A turbomolecular pump has a port in its base through which a little dry gas can be let in. Its connection for a KF16 blank or gas line is wanted as a separate part. Lengths are measured outward from the port's seat.

- The seat is a spot face 25 mm across, sunk 7 mm into the round base. It has an M12 thread 16 mm deep, which runs on into a 6 mm drilling.
- Outside, a standard KF16 flange takes a hinged clamp. The clamp reaches 6 mm back from the flange's face and must clear the base.
- The joint must hold fore-vacuum.
- The gas flow is small, and there is no load beyond the clamp and the air pressure.
- Make 30 a year.

A threaded stub is enough here, since the port carries almost no load. It is turned from 304 bar in one piece: M12 stud, collar, neck and KF16 flange.

The stud is 13 mm long in a 16 mm thread, so the collar seats before the stud touches bottom. The thread itself doesn't seal. An O-ring does, in a groove in the collar's face, 14 to 19.2 mm across and 1.5 mm deep. The collar is 24 mm across and fits the 25 mm spot face.

The 6 mm bore continues the base's own drilling. In the relief behind the thread it leaves a wall of (9.2 - 6) / 2 = 1.6 mm, so a wider bore would weaken the stud, and the small gas flow doesn't need one.

The KF16 face stands at 22 mm. The clamp then ends at about 16 mm, which is 9 mm clear of the base's rim.

CAD program (CadQuery, mm):

```python
"""Purge stub. KF16 port on an M12 thread."""

import math
import cadquery as cq

# ISO 2861 clamp flanges
KF16_OUTSIDE = 30
KF16_RECESS = 17.2
KF16_TUBE = 20
KF_RIM = 3
KF_RECESS = 2.5
KF_SLOPE = math.tan(math.radians(15))
SQUEEZED, GROOVE_W = 0.75, 1.3  # an O-ring groove's depth and width, in cords
PURGE_RING = (14, 2)
PURGE_L = 22
PURGE_STUD = 13
PURGE_COLLAR = 4
PURGE_BORE = 6
PITCH = 1.75  # M12


def relief_width(pitch):
    return math.ceil(1.5 * pitch)


def stud(size, shoulder, tip, pitch):
    """The profile of a threaded end, from the relief at its shoulder to the chamfer at its tip."""
    out = math.copysign(1, tip - shoulder)
    deep, start = 0.8 * pitch, shoulder + out * relief_width(pitch)
    return [
        (size / 2 - deep, shoulder),
        (size / 2 - deep, start),
        (size / 2, start),
        (size / 2, tip - out * deep),
        (size / 2 - deep, tip),
    ]


back = KF_RIM + (KF16_OUTSIDE - KF16_TUBE) / 2 * KF_SLOPE
profile = [
    (PURGE_BORE / 2, PURGE_L - KF_RECESS),
    (KF16_RECESS / 2, PURGE_L - KF_RECESS),
    (KF16_RECESS / 2, PURGE_L),
    (KF16_OUTSIDE / 2, PURGE_L),
    (KF16_OUTSIDE / 2, PURGE_L - KF_RIM),
    (KF16_TUBE / 2, PURGE_L - back),
    (KF16_TUBE / 2, PURGE_COLLAR),
    (12, PURGE_COLLAR),
    (12, 0),
    *stud(12, 0, -PURGE_STUD, PITCH),
    (PURGE_BORE / 2, -PURGE_STUD),
]
stub = cq.Workplane("XZ").polyline(profile).close().revolve(360, (0, 0), (0, 1))

# The groove of an O-ring in the face at z = 0
bore, cord = PURGE_RING
groove = (
    cq.Workplane("XY")
    .circle(bore / 2 + GROOVE_W * cord)
    .circle(bore / 2)
    .extrude(SQUEEZED * cord)
)

result = stub.cut(groove)
```
